The upper run of a robot's rubber track would sag on to the suspension without a roller under it. Design the support for that roller's bearings.

- Datum: roller axis.
- It stands between two vertical plates whose facing sides are 50 mm apart, centred on the track. Two M6 screws pass from the outer plate into the inner one, 99 mm below the axis and 14 mm to either side.
- The outer plate there reaches from 85 to 114 mm below the axis, the inner one from 72 to 126 mm.
- Bearings: two 6204 (47 x 14) with their outer faces 48 mm apart.
- The roller's two discs, 90 mm across, start 30 mm from the middle plane, with 58 mm collars from 25 mm.
- The track's guide horns pass over the support, 10 to 26 mm to either side of the middle plane. Their tips come within 30.7 mm of the axis.
- Load: about 1.1 kN downward, when the robot reverses at full torque and the upper run is taut.
- Constant mud and water, with no chance to repaint.
- 120 a year.

With 1.1 kN straight down in the middle plane, strength is no problem. What counts is that the two bearings share one axis, square to the plates. So I mill the post from one piece of 304, which also needs no paint in its seats.

The foot is 46 mm wide and 50 thick, and fills the gap between the plates. The two M6 screws then clamp through solid metal and can't bend the plates inward. Above the outer plate the post drops to 48 mm, the distance over the bearings, which leaves 1 mm to each disc's collar.

The head is a round boss of 57 mm, so 5 mm of wall surrounds each 47 mm seat, and the track's horns clear it by 2.2 mm. Fillets of 9 mm lead it into the column. Between the seats a rib with a 41 mm bore stops both outer rings.

The holes are 6.6 mm, plain, because the thread is in the inner plate.

The model, in CadQuery:

```python
"""Carrier post."""

import cadquery as cq

CLEAR = {3: 3.4, 4: 4.5, 5: 5.5, 6: 6.6, 8: 9, 10: 11, 12: 13}
ROLLER = (-70, 380)
BOSS_W = 48
HUB_D = 58
FRAME_GAP = 50
BEAM_Z = 287
BEAM_H = 42
POST_HOLES = [(-14, -6), (14, -6)]


def bearing_seats():
    """Two seats for 6204 bearings in a boss, with a rib between them."""
    half, d, lead = BOSS_W / 2, 47, 0.5
    profile = [(0, -half), (48, -half), (d, lead - half), (d, 14 - half), (41, 14 - half), (41, half - 14), (d, half - 14), (d, half - lead), (48, half), (0, half)]
    return (
        cq.Workplane("XZ")
        .polyline([(x / 2, z) for x, z in profile])
        .close()
        .revolve(360, (0, 0), (0, 1))
    )


foot = BEAM_Z - ROLLER[1]

hub = cq.Workplane("XY").circle((HUB_D - 1) / 2).extrude(BOSS_W / 2, both=True)
post = (
    cq.Workplane("XY", origin=(0, foot - BEAM_H / 2, 0))
    .box(46, BEAM_H / 2 - foot, BOSS_W, centered=(True, False, True))
    .edges("|Z and <Y")
    .fillet(2)
    .union(hub)
    .edges("|Z")
    .edges(cq.selectors.BoxSelector((-24, -25, -BOSS_W), (24, -10, BOSS_W)))
    .fillet(9)
)

pad = (
    cq.Workplane("XY", origin=(0, foot - BEAM_H / 2, 0))
    .box(46, BEAM_H / 2 + 8, FRAME_GAP, centered=(True, False, True))
    .edges("|Z")
    .fillet(2)
)

bolts = (
    cq.Workplane("XY", origin=(0, foot, 0))
    .pushPoints(POST_HOLES)
    .circle(CLEAR[6] / 2)
    .extrude(FRAME_GAP, both=True)
)

result = post.union(pad).cut(bearing_seats()).cut(bolts)
```
